This block joins the upright spine of a camera gimbal to the horizontal arm above it, and it slides along the arm to balance the camera. The datum is the middle of the spine's top front edge. The spine's end is 48 mm wide and 26.5 mm deep, with four M4 threads 13 mm to each side, 5.5 and 20.5 mm back. Leads come up through an 11 mm hole 13.5 mm back. The arm runs front to back, is 36 mm wide and 30 mm high, and its underside lies 14 mm above the datum. A guide screw and the stud of a clamping lever come down through the arm's slot, both M5, 24.5 and 40.5 mm back. About 6 kg hangs from the block. In a 2 g bounce that is 120 N, acting 180 mm ahead of the datum. The arm must slide without rocking sideways. Build 60 a year, for outdoor use.

The load tries to tip the spine forward with 120 x 0.18 = 21.6 N m, and the arm must still slide, so I make the block a fork that the arm lies in.

It is milled from 6061. The slot is 36.1 mm wide, which leaves 0.05 mm on each side. Its cheeks are 10 mm thick, as high as the arm but for a notch in the top edge, and 55.5 mm long, so they guide the arm without rocking.

The floor fills the 14 mm under the arm. This gives both M5 screws a full thread, and the bending stress stays below 30 MPa even without counting the cheeks. The M4 heads sink 5 mm into the floor, clear of the sliding arm. The front pair takes about 550 N each, well within an M4's preload.

At the bottom the block is 48 mm wide like the spine, and it widens to 56 mm for the cheeks. An 11 mm hole continues the way for the leads.

The model, in CadQuery:

```python
"""Spine head. The pan arm lies in its fork. Its origin is the middle of the spine's top front edge."""

import cadquery as cq

BOLT_HOLE = 8.4
ROLL_FACE = 139
PAN_ARM_W = 36
PAN_GUIDE_V = 181
PAN_LOCK_V = 197
HEAD_W, HEAD_L, HEAD_H, HEAD_FLOOR = 56, 55.5, 44, 14
SPINE_W = 48
SPINE_FRONT = 17.5
SPINE_SCREWS = [(y, z) for y in (-13, 13) for z in (23, 38)]
SPINE_LEAD = 31
CLEAR = {2.5: 2.9, 3: 3.4, 4: 4.5, 5: 5.5, 6: 6.6, 8: BOLT_HOLE}

screws = [(y, z - SPINE_FRONT) for y, z in SPINE_SCREWS]

head = (
    cq.Workplane("XZ")
    .polyline([(-SPINE_W / 2, 0), (SPINE_W / 2, 0), (SPINE_W / 2, 9), (HEAD_W / 2, 16), (HEAD_W / 2, HEAD_H),
               (-HEAD_W / 2, HEAD_H), (-HEAD_W / 2, 16), (-SPINE_W / 2, 9)])
    .close()
    .extrude(-HEAD_L)
)
head = head.edges("|Y and >Z").fillet(3)
head = head.edges("|Y").edges(cq.selectors.BoxSelector((-HEAD_W, 0, 8), (HEAD_W, HEAD_L, 17))).fillet(5)

fork = (
    cq.Workplane("XY", origin=(0, 0, HEAD_FLOOR))
    .box(PAN_ARM_W + 0.1, HEAD_L, HEAD_H - HEAD_FLOOR, centered=(True, False, False))
)
notch = cq.Workplane("XY", origin=(0, 22, HEAD_H - 14)).box(HEAD_W, 13, 14, centered=(True, True, False))
head = head.cut(fork).cut(notch)

floor = cq.Workplane("XY", origin=(0, 0, HEAD_FLOOR))
head = head.copyWorkplane(floor).pushPoints(screws).cboreHole(CLEAR[4], 7.6, 5)
head = head.copyWorkplane(floor).pushPoints([(0, SPINE_LEAD - SPINE_FRONT)]).hole(11)
head = (
    head.copyWorkplane(floor)
    .pushPoints([(0, v - ROLL_FACE - SPINE_FRONT) for v in (PAN_GUIDE_V, PAN_LOCK_V)])
    .hole(5)
)

result = head
```
